The body is the pressure vessel of a pneumatic cylinder, 1,000 a year, with two 32 mm pistons 42 mm apart at 0.7 MPa (proof 1.5 MPa). From its front face, each bore holds a 35 mm DIN 472 circlip, a 33.94 mm rod guide from 4 to 34.5 mm with O-rings 34.6 mm across, piston seals travelling from 48 to 151.5 mm, and a flush M35 x 1.5 plug from 164 to 178 mm; two R1/8 fittings on one side feed both bores, and a 96 x 40 mm cover is held by four M4 screws on 84 x 28 mm. M5 screws enter from either broad face, two 82 mm apart at 89 mm and two on the centre line at 18 and 153 mm, and switches with 6.1 mm tongues and 8.8 mm clamp feet slide over the latter.

The switches need a slot along the whole length, so the outside is a 6063-T6 extrusion, with a channel and T-slot above and below and one more T-slot in the side. It is sawn to 178 mm, machined and anodised.

The centre-line screw heads are sunk 8.5 mm below the channel floor. A 5 mm head then lies under the 3.3 mm slot, and the switches pass over it.

Each bore steps from a 35 mm mouth to a 34 mm guide seat and the 32 mm barrel. The mouth is wider than the guide's O-rings, so they pass the circlip groove untouched. Cones of 30° lead the seals in.

From each port a 6 mm passage runs through one bore and the web into the other. At 38 and 160.5 mm the passages stay clear of the piston seals' travel. The thinnest wall under pressure, 1.4 mm between a barrel and an outer screw hole, sees some 17 MPa of hoop stress at proof.

The model, in build123d:

```python
"""Body."""

import math
from build123d import *

bore_d = 32
bore_pitch = 42
body_l, body_w, body_h = 178, 96, 40
bore_ys = (-bore_pitch / 2, bore_pitch / 2)
edge = 0.3
drill_point, lead_angle = 118, 30  # the seals enter the body over cones of this angle
corner_r, profile_r = 0.6, 0.4
channel_top_w, channel_floor_w, channel_depth, channel_r = 26, 21, 4, 1
slot_mouth, slot_w, slot_lip, slot_depth = 6.4, 9.4, 1.4, 3.3
channel_z = body_h / 2 - channel_depth
mount_d, mount_bore_d, mount_bore_depth = 5.2, 9, 5.5  # for M5 socket screws, from either face
mount_x, mount_pitch = 89, 82
channel_mount_xs, channel_bore_depth = (18, 153), 8.5  # the screws' heads lie under the T-slot, so that the switches slide over them
mouth_d, mouth_depth = 35, 5  # wider than the guide's O-rings (34.6), which so pass the circlip groove untouched
guide_bore_d, guide_bore_depth = 34, 42  # the front passage opens in here, clear of the piston seal (33.1)
guide_lead, barrel_lead, plug_lead = 0.45, 0.9, 0.65  # a side: the cones open to 34.9, 33.8 and 36.8, each wider than its seal
clip_groove_d, clip_groove_w, clip_depth = 37, 1.6, 4  # DIN 472 for a 35 bore
plug_seal_bore_d, plug_seal_depth = 35.5, 4.2  # the plug's O-ring seals here
plug_thread, plug_pitch, plug_tap_depth, plug_l = 35, 1.5, 11.7, 14  # M35 x 1.5, the stock tap of this size
port_thread = 9.728
port_drill = 8.8
port_xs, port_tap_depth, port_drill_depth = (38, 160.5), 7.5, 8.9
passage_d = 6  # from each port through the bore beside it and the web into the other bore
passage_depth = body_w / 2 + bore_pitch / 2 - bore_d / 2 + 1
cover_screw_grid, cover_tap_depth, cover_drill_depth = (84, 28), 8, 10.5  # four M4
cover_screw = 4
tap_drill = {2.5: 2.05, 4: 3.3, 5: 4.2, 6: 5, 8: 6.8}
DOWN = (Align.CENTER, Align.CENTER, Align.MAX)


def point_l(d):
    """Length of a drill's point."""
    return d / 2 / math.tan(math.radians(drill_point / 2))


def cone_l(rise):
    """Length of a lead-in that opens so much a side."""
    return rise / math.tan(math.radians(lead_angle))


def half_section(points):
    """A turned outline of (radius, z), ready to revolve about z."""
    with BuildSketch(Plane.XZ) as section:
        Polygon(*points, align=None)
    return section.sketch


def drilled(d, depth, thread=0, thread_depth=0):
    """What a drill, and a tap after it, take away below z = 0."""
    mouth = [(thread / 2, 0), (thread / 2, -thread_depth), (d / 2, -thread_depth)] if thread else [(d / 2, 0)]
    with BuildPart(mode=Mode.PRIVATE) as hole:
        revolve(half_section([(0, 0), *mouth, (d / 2, -depth), (0, -depth - point_l(d))]), Axis.Z)
    return hole.part


def facing(x, y, z, way):
    """A face at that point which looks that way."""
    return Plane((x, y, z), z_dir=way)


def groove(r, root_r, z, w):
    """Four corners of a turned groove."""
    return [(r, z), (root_r, z), (root_r, z + w), (r, z + w)]


def t_slot(level):
    """A T-slot's corners as (across, height, radius), sunk into a face at that height."""
    half = [(slot_mouth / 2, level), (slot_mouth / 2, level - slot_lip), (slot_w / 2, level - slot_lip), (slot_w / 2, level - slot_depth)]
    return [(u, v, profile_r) for u, v in half] + [(-u, v, profile_r) for u, v in reversed(half)]


def body_outline():
    """The extrusion's corners as (y, z, radius): a channel with a T-slot above and below, and a T-slot in the side opposite the ports."""
    top = [(body_w / 2, body_h / 2, corner_r), (channel_top_w / 2, body_h / 2, profile_r), (channel_floor_w / 2, channel_z, channel_r), *t_slot(channel_z),
           (-channel_floor_w / 2, channel_z, channel_r), (-channel_top_w / 2, body_h / 2, profile_r), (-body_w / 2, body_h / 2, corner_r)]
    return top + [(-v, u, r) for u, v, r in t_slot(body_w / 2)] + [(-y, -z, r) for y, z, r in top]


def rounded_section(corners):
    """A section across x through corners (y, z, radius)."""
    with BuildSketch(Plane.YZ) as section:
        Polygon(*[c[:2] for c in corners], align=None)
        for radius in sorted({c[2] for c in corners}):
            fillet([v for v in section.vertices() if any(math.dist((v.X, v.Y), c[:2]) < 1e-6 for c in corners if c[2] == radius)], radius)
    return section.sketch


def bore_outline():
    """One bore from front to rear: mouth with the circlip groove, guide seat, barrel, plug thread and plug seal."""
    mouth_r, guide_r, bore_r, core_r, seal_r = mouth_d / 2, guide_bore_d / 2, bore_d / 2, (plug_thread - plug_pitch) / 2, plug_seal_bore_d / 2
    return [(0, 0), (mouth_r + edge, 0), (mouth_r, edge), *groove(mouth_r, clip_groove_d / 2, clip_depth - clip_groove_w, clip_groove_w),
            (mouth_r, mouth_depth), (guide_r + guide_lead, mouth_depth), (guide_r, mouth_depth + cone_l(guide_lead)),
            (guide_r, guide_bore_depth), (bore_r + barrel_lead, guide_bore_depth), (bore_r, guide_bore_depth + cone_l(barrel_lead)),
            (bore_r, body_l - plug_l), (core_r, body_l - plug_l), (core_r, body_l - plug_tap_depth), (plug_thread / 2, body_l - plug_tap_depth),
            (plug_thread / 2, body_l - plug_seal_depth), (seal_r, body_l - plug_seal_depth), (seal_r, body_l - cone_l(plug_lead)), (seal_r + plug_lead, body_l), (0, body_l)]


cover_screw_spots = [(y * cover_screw_grid[0] / 2, z * cover_screw_grid[1] / 2) for y, z in ((-1, -1), (1, -1), (1, 1), (-1, 1))]

with BuildPart() as bore:
    revolve(half_section(bore_outline()), Axis.Z)
with BuildPart() as body:
    extrude(rounded_section(body_outline()), body_l, dir=(1, 0, 0))
    with Locations(*[facing(0, y, 0, (1, 0, 0)) for y in bore_ys]):
        add(bore.part, mode=Mode.SUBTRACT)
    for side in (1, -1):
        with Locations(*[facing(mount_x, y, side * body_h / 2, (0, 0, side)) for y in (-mount_pitch / 2, mount_pitch / 2)]):
            CounterBoreHole(mount_d / 2, mount_bore_d / 2, mount_bore_depth, body_h / 2)
        with Locations(*[facing(x, 0, side * channel_z, (0, 0, side)) for x in channel_mount_xs]):
            CounterBoreHole(mount_d / 2, mount_bore_d / 2, channel_bore_depth, channel_z)
    with Locations(*[facing(x, body_w / 2, 0, (0, 1, 0)) for x in port_xs]):
        add(drilled(port_drill, port_drill_depth, port_thread, port_tap_depth), mode=Mode.SUBTRACT)
        Cylinder(passage_d / 2, passage_depth, align=DOWN, mode=Mode.SUBTRACT)
    with Locations(*[facing(0, y, z, (-1, 0, 0)) for y, z in cover_screw_spots]):
        add(drilled(tap_drill[cover_screw], cover_drill_depth, cover_screw, cover_tap_depth), mode=Mode.SUBTRACT)

result = body.part
```
